Water enters a pool robot's debris basket through a slot in a raised platform on its floor. When the pump stops, or the robot is lifted out, the dirt must not fall back through. Wanted is a one-way closure for that slot.

- The slot is 150 × 25 mm, in a flat polypropylene wall 2.5 mm thick.
- A row of five 4.2 mm holes, 36 mm apart, runs parallel to the slot, 19.5 mm from its centre line.
- The platform is about 168 × 45 mm. It is hollow and open from below, with 15.5 mm free under the holes.
- Flow is upward at about 1 m/s, and the closure should swing up by 60°.
- Lifted out full, the basket stands 124 mm deep in water above the slot, which presses down with 1.2 kPa.
- It should be replaceable by hand.
- Chlorinated water, sand and leaves. 30,000 a year.

The closure must bend easily along one line and yet bridge a 25 mm slot. One piece of silicone does both through its thickness: 1 mm at the hinge and 2.5 mm over the slot. With a modulus of 3 N/mm², 1.2 kPa bends the thick panel by about 1.6 mm. At 1 mm throughout it would sag some 24 mm and be pushed through the slot.

The flap is 162 × 41 mm. It overlaps the slot by 6 mm at each end and 4 mm at the free edge.

Five barbed studs are moulded on. Their shanks are 4.1 mm and their barbs 5.4 mm, so that they can be pulled through the holes by their tails and hold without tools. Each stud is 17.5 mm long, so that 11 mm of its tail stands out below the wall when the barb meets its hole. With a stud of 7.5 mm it would be only 1 mm, too little to grip. Once home, the tails reach 15 mm below the wall, which leaves 0.5 mm of the free depth. The piece is pressed in a two-part mould, and the soft studs strip out past their barbs.

CAD program (FreeCAD, mm):

```python
"""Inlet flap, drawn upside down: z = 0 is the face that lies on the platform, and the studs, which go down through it, point up. Their row is on y = 0, and the slot's centre line on y = 19.5."""

import math

import FreeCAD as App
import Part
from FreeCAD import Vector

INLET = (150, 25)
INLET_Y = 64.5
STUD_PITCH = 24
BASKET_WALL = 2.5
FLAP_Y = 46
Z = Vector(0, 0, 1)


def oblong(at, width, height, radius):
    """The outline of a rectangle with round corners, level at a place."""
    x, y = width / 2 - radius, height / 2 - radius
    centres = [(x, y), (-x, y), (-x, -y), (x, -y)]
    arcs = [
        Part.ArcOfCircle(Part.Circle(Vector(*at) + Vector(cx, cy, 0), Z, radius), k * math.pi / 2, (k + 1) * math.pi / 2)
        for k, (cx, cy) in enumerate(centres)
    ]
    edges = []
    for k, arc in enumerate(arcs):
        edges.append(arc.toShape())
        edges.append(Part.LineSegment(arc.EndPoint, arcs[(k + 1) % 4].StartPoint).toShape())
    return Part.Wire(edges)


INLET_STUDS = [(1.5 * k * STUD_PITCH, 0) for k in range(-2, 3)]
STUD_HOLE = 4.2


def pull_studs(places, grip):
    """Barbed studs of a rubber piece, to be pulled by their long tails through a wall of that thickness."""
    r = STUD_HOLE / 2
    points = [(0, 0), (r - 0.05, 0), (r - 0.05, grip), (r + 0.6, grip), (r + 0.6, grip + 0.5), (1.2, grip + 3), (1, grip + 15), (0, grip + 15)]
    profile = Part.makePolygon([Vector(x, 0, z) for x, z in points + points[:1]])
    stud = Part.Face(profile).revolve(Vector(0, 0, 0), Z, 360)
    return [stud.translated(Vector(x, y, 0)) for x, y in places]


def flap(width, length, thick, studs, grip):
    sheet = Part.Face(oblong((0, length / 2 - 5, -thick), width, length, 4)).extrude(Z * thick)
    return sheet.multiFuse(pull_studs(studs, grip))


# a thin hinge, and a panel too stiff to be pushed back through the slot
piece = flap(INLET[0] + 12, INLET[1] + 16, 1, INLET_STUDS, BASKET_WALL)
panel_y = INLET_Y + 2 - FLAP_Y
width, height = INLET[0] + 10, INLET[1] + 4
inset = 1.5 * math.tan(math.radians(10))
panel = Part.makeLoft([
    oblong((0, panel_y, -2.5), width - 2 * inset, height - 2 * inset, 3 - inset),
    oblong((0, panel_y, -1), width, height, 3),
], True, True)

result = piece.fuse(panel).removeSplitter()
Part.show(result)
```
